This is the bottom of a 150 litre spray tank that sits over and between a machine's rear wheels. Heights are above ground, lengths from the tank's tail.

- The upper shell is 440 mm wide, and flat end walls close the tank at 860 mm overall length.
- Tyres: 390 mm high, with 290 mm between them.
- Three cross plates with rubber edges carry the tank at 72, 560 and 852 mm. The two forward ones have notches 242 mm wide; the one at the tail stands between walls 244 mm apart. Their heights will follow this part.
- Machinery below reaches 290 mm at the tail, 310 mm at 450 mm and 330 mm at the front.
- Connections: a suction outlet, 25 mm spigot, underneath near the tail and 95 mm left of centre; a drain, 20 mm spigot, on the left side near the tail.
- Jolts of 2.5 g with a full tank, liquid up to 0.47 m deep.
- The last litres must reach the outlet. Crop chemicals; 150 a year.

I want the liquid low and running to one spot, so the sheet forms a trough between the tyres with a ledge over each. It is 2 mm stainless 304, laser-cut and folded, then TIG welded to shell and ends.

The trough is 236 mm wide, 3 mm clear in each notch and 27 mm from the tyres. Its floor falls 3 degrees, from 340 mm high at the front to 295 mm at the tail, just above the machinery. The ledges' undersides are at 405 mm, 15 mm over the tyres.

The floor spans 232 mm between its walls. At 4.6 kPa it sees about 46 MPa, and about 116 MPa in a 2.5 g jolt, which 304 stands.

The outlet's hole, 25.2 mm, is 35 mm from the tail, almost at the lowest point. The drain's, 20.2 mm, is in the left wall at 322 mm.

The part in build123d (millimetres):

```python
"""Tank belly. The trough between the wheels, and the ledges over them.

z is the height above ground, +y is forward and +x the right side; y = 0 lies 750 ahead of the tank's tail.
"""

import math
from build123d import *

SKIN, TANK_HALF, TANK_REAR, TANK_FRONT = 2, 220, -750, 110
TANK_STEP = 405
BELLY_HALF = 118
BELLY_FRONT_Z, BELLY_FALL, SEAM_GAP = 340, 3, 0.15  # the floor falls 3 degrees to the tail
TANK_L = TANK_FRONT - TANK_REAR - 2 * SKIN
TANK_FLOOR = Plane((0, TANK_FRONT, BELLY_FRONT_Z), x_dir=(1, 0, 0)).rotated((BELLY_FALL, 0, 0))
SOCKET_SPIGOT = 20
OUTLET_SPIGOT = 25
OUTLET_X = -95
OUTLET_Y = -715
DRAIN_Z = 322
SIDES, BASE, CUT = (-1, 1), (Align.CENTER, Align.CENTER, Align.MIN), Mode.SUBTRACT
RIGHT = (1, 0, 0)
AHEAD = (0, 1, 0)


def outline(corners, plane=Plane.XY):
    """A sketch through corners (u, v), or (u, v, radius) where one is round."""
    with BuildSketch(plane) as face:
        Polygon(*[c[:2] for c in corners], align=None)
        for u, v, radius in (c for c in corners if len(c) == 3):
            fillet(face.vertices().sort_by_distance((u, v, 0))[0], radius)
    return face.sketch


def folded(points, t, plane=Plane.XZ, radius=None):
    """The section of a bent sheet: t thick to the left of the points; the inside radius is t, unless given."""
    inside, outside = radius or t, (radius or t) + t
    ways = [(Vector(b) - Vector(a)).normalized() for a, b in zip(points, points[1:])]
    near, far = [], []
    for point, a, b in zip(points, [ways[0], *ways], [*ways, ways[-1]]):
        shift, turn = Vector(-a.Y - b.Y, a.X + b.X) * (t / (1 + a.dot(b))), a.cross(b).Z
        radii = [(), ()] if abs(turn) < 1e-6 else [(outside,), (inside,)] if turn > 0 else [(inside,), (outside,)]
        near.append((*point, *radii[0]))
        far.append((point[0] + shift.X, point[1] + shift.Y, *radii[1]))
    return outline(near + far[::-1], plane)


def mirrored(half):
    """The corners of one half, followed by their mirror images in reverse order."""
    return half + [(-u, *rest) for u, *rest in half[::-1]]


def rod(d, start, way, length, mode=Mode.ADD):
    with Locations(Plane(start, z_dir=way)):
        Cylinder(d / 2, length, align=BASE, mode=mode)


def bore(d, start, way, depth):
    rod(d, start, way, depth, CUT)


def block(xs, ys, zs, mode=Mode.ADD):
    with Locations((min(xs), min(ys), min(zs))):
        Box(max(xs) - min(xs), max(ys) - min(ys), max(zs) - min(zs), align=Align.MIN, mode=mode)


def floor_z(y):
    """The underside of the tank's floor."""
    return BELLY_FRONT_Z - (TANK_FRONT - y) * math.tan(math.radians(BELLY_FALL))


rear, front, joint = TANK_REAR + SKIN + SEAM_GAP, TANK_FRONT - SKIN - SEAM_GAP, TANK_STEP - 10
with BuildPart() as part:
    section = Plane(TANK_FLOOR.origin + TANK_FLOOR.y_dir * 20, x_dir=RIGHT, z_dir=-TANK_FLOOR.y_dir)
    extrude(folded(mirrored([(-BELLY_HALF, 120), (-BELLY_HALF, 0)]), SKIN, section), TANK_L + 40, dir=section.z_dir)
    block((-TANK_HALF, TANK_HALF), (rear, front), (0, joint), Mode.INTERSECT)
    for side in SIDES:
        ledge = [(side * BELLY_HALF, joint), (side * BELLY_HALF, TANK_STEP), (side * TANK_HALF, TANK_STEP)][::side]
        extrude(folded(ledge, SKIN, Plane.XZ.offset(-rear)), front - rear, dir=AHEAD)
    bore(OUTLET_SPIGOT + 0.2, (OUTLET_X, OUTLET_Y, floor_z(OUTLET_Y)), TANK_FLOOR.z_dir, SKIN)
    bore(SOCKET_SPIGOT + 0.2, (-BELLY_HALF, OUTLET_Y, DRAIN_Z), RIGHT, SKIN)

result = part.part
```
